A hydraulic power unit on a soldier's back needs a ventilated housing over it. Five a year, for the right side.

Zero is the plate's inner lower corner; sizes are across / up / deep, in mm.

- Plate: 123 wide, 196 high to a crease, then 208 more leaning 15° forward.
- M3 screws reach 5 past the plate at 6 and 117 across; 12 and 184 up, and 198 above the crease.
- Contents: a block 54 deep from 4 to 88 across, below, with fittings that reach 74 deep at 39 across; a cooler 40 deep from 70 to 110 across, 129 to 195 up; a 56 mm round tank, 75 deep, centred 36 across, above.
- A 40 mm fan, screws on a 32 mm square, blows 2 L/s in above the crease. A cooler blows 4.5 L/s down the outer side. Air leaves at 50 °C.
- Through the foot: 7 mm hoses at 72 across, 11, 36 and 48 deep; a button at 39 / 11 deep; a 13 mm coupling at 24 / 29.5 deep.
- Cables enter the inner side, 115 to 140 up.

The contents are deepest near the inner side, so the cover has a ridge 42 mm from its inner edge, 85 mm deep. It falls to 38 mm at the outer edge, which keeps the pack slim where arms swing. Above the crease, square to the leaning plate, the two depths are 88 and 39 mm.

Five a year suits printing, and ASA stands sun and 50 °C air. It is printed standing on its top end, with 3 mm walls, and painted.

The fan sits on the upper outer facet behind a 38 mm hole, with countersunk screws. Five slots of 44 × 4.5 mm low on the outer side face the cooler's stream; ten of 20 × 4.5 mm open the upper inner side. Together they have 18 cm², so 6.5 L/s leaves at about 3.6 m/s.

Six bosses, 10 mm square, take heat-set M3 inserts. The foot and inner side are notched from the rim, so the cover lifts off with hoses and cables in place. Only the fan's lead ties it to the unit: lift the cover a little and unplug that lead before taking it away. The rims are set back 0.2 to 0.4 mm to allow for layer steps.

The model, in CadQuery:

```python
"""Right pod cover.

The origin lies on the crease, 42 across from the brief's zero: x runs outward, y up the leaning plate, z deep from it.
POD_FOOT leads to the lower plate's frame, whose origin is at the foot, also 42 across.
"""

import math
import cadquery as cq

CLEAR = {2: 2.4, 2.5: 2.9, 3: 3.4, 4: 4.5, 5: 5.5, 6: 6.6}
WALL = 3
FAN_HOLE = 38


def grid(dx, dy, x=0, y=0):
    """Four points about (x, y)."""
    return [(x + i * dx, y + j * dy) for j in (-1, 1) for i in (-1, 1)]


FAN_SCREWS = grid(16, 16)
POD_Y = 187
POD_IN, POD_OUT, POD_LOWER, POD_UPPER, POD_LEAN = -42, 81, 196, 208, 15
POD_IN_DEEP, POD_RIDGE, POD_OUT_DEEP = 63, 85, 38
POD_FAN = (42, 143)
STEP_ROOM = 0.2
RIM_ROOM = (0.38, 0.24)  # for the printer's layers on the lower and upper rim
POD_SCREWS, POD_TOP_SCREWS = grid(55.5, 86, 19.5, 98), [(-36, 198), (75, 198)]
WIRE_WAY = 312
MANIFOLD_Y = 38
LINE_Z = 29.5
PORT_R = 6
VALVE_X = 30
VALVE_Z = (17, 42)
WORK_PORTS = (VALVE_Z[0] - PORT_R, VALVE_Z[1] - PORT_R, VALVE_Z[1] + PORT_R)  # how deep the three hoses lie
BALANCE_X = -18
BYPASS_X = (15, -3)
LOWERING_AT = (BYPASS_X[1], WORK_PORTS[0])


def block(plane, x0, x1, y0, y1, z0, z1):
    return (
        cq.Workplane(plane)
        .pushPoints([(x0, y0, z0)])
        .box(x1 - x0, y1 - y0, z1 - z0, centered=False)
    )


def fan_opening(body, face):
    """face: on the cover's outside, z outward."""
    return (
        body.copyWorkplane(cq.Workplane(face))
        .pushPoints([(0, 0)])
        .hole(FAN_HOLE, WALL + 0.5)
        .pushPoints(FAN_SCREWS)
        .cskHole(CLEAR[3], 6.8, 90, WALL + 0.5)
    )


def insert_bosses(body, plane, points):
    bosses = (
        cq.Workplane(plane)
        .pushPoints(points)
        .rect(10, 10)
        .extrude(12)
        .edges(cq.selectors.ParallelDirSelector(plane.zDir))
        .fillet(2)
    )
    holes = cq.Workplane(plane).pushPoints(points).circle(2).extrude(8)
    return body.union(bosses).cut(holes)


POD_FOOT = cq.Plane(cq.Location((0, 0, 0), (1, 0, 0), POD_LEAN) * cq.Location((0, -POD_LOWER, 0)))
POD_STRETCH = 1 / math.cos(math.radians(POD_LEAN))


def pod_facet(x, y, upper):
    """A plane on the outer (x > 0) or inner facet of the right pod, z outward."""
    stretch = POD_STRETCH if upper else 1
    slope = stretch * ((POD_OUT_DEEP - POD_RIDGE) / POD_OUT if x > 0 else (POD_IN_DEEP - POD_RIDGE) / POD_IN)
    facet = cq.Plane((x, y, POD_RIDGE * stretch + slope * x), (1, 0, slope), (-slope, 0, 1))
    return facet if upper else cq.Plane(POD_FOOT.location * facet.location)


def pod_body(inset):
    """Two five-sided prisms that meet at the crease."""
    roof = [(POD_IN, POD_IN_DEEP), (0, POD_RIDGE), (POD_OUT, POD_OUT_DEEP)]
    crease = (
        cq.Workplane("XZ")
        .polyline([(POD_IN, -2 * inset), *[(x, z * POD_STRETCH) for x, z in roof], (POD_OUT, -2 * inset)])
        .close()
    )
    if inset:
        crease = crease.offset2D(-inset, "intersection")
    lower = cq.Solid.extrudeLinear(crease.val(), [], POD_FOOT.yDir * (inset * POD_STRETCH - POD_LOWER))
    return crease.extrude(inset - POD_UPPER).union(cq.Workplane(obj=lower))


cover = pod_body(0).cut(pod_body(WALL))
cover = insert_bosses(cover, POD_FOOT, POD_SCREWS)
cover = insert_bosses(cover, cq.Plane.XY(), POD_TOP_SCREWS)
cover = fan_opening(cover, pod_facet(*POD_FAN, True))
for facet, count, length in ((pod_facet(-20, 143, True), 10, 20), (pod_facet(41, 66, False), 5, 44)):
    cover = cover.cut(cq.Workplane(facet).rarray(1, 10, 1, count).slot2D(length, 4.5).extrude(-WALL - 0.5))

# room for the layers' steps under the fan
cover = cover.cut(block(pod_facet(*POD_FAN, True), -20.5, 20.5, -20.5, 20.5, -WALL - 1, STEP_ROOM - WALL))
cover = cover.cut(block(cq.Plane.XY(), POD_IN - 1, POD_OUT + 1, -1, POD_UPPER + 1, -1, RIM_ROOM[1]))

# hose and cable ways
for way in (
    (POD_IN - 1, POD_OUT + 1, -1, POD_LOWER + 1, -1, RIM_ROOM[0]),
    (VALVE_X - 6, VALVE_X + 6, -1, MANIFOLD_Y, 0, WORK_PORTS[2] + 6),
    (BALANCE_X, LOWERING_AT[0] + 7.5, -1, MANIFOLD_Y, 0, LOWERING_AT[1] + 7.5),
    (BALANCE_X - 9, BALANCE_X + 9, -1, MANIFOLD_Y, 0, LINE_Z + 9),
    (POD_IN - 1, POD_IN + 4, WIRE_WAY - POD_Y - 12, WIRE_WAY - POD_Y + 30, 0, 34),
):
    cover = cover.cut(block(POD_FOOT, *way))

result = cover
```
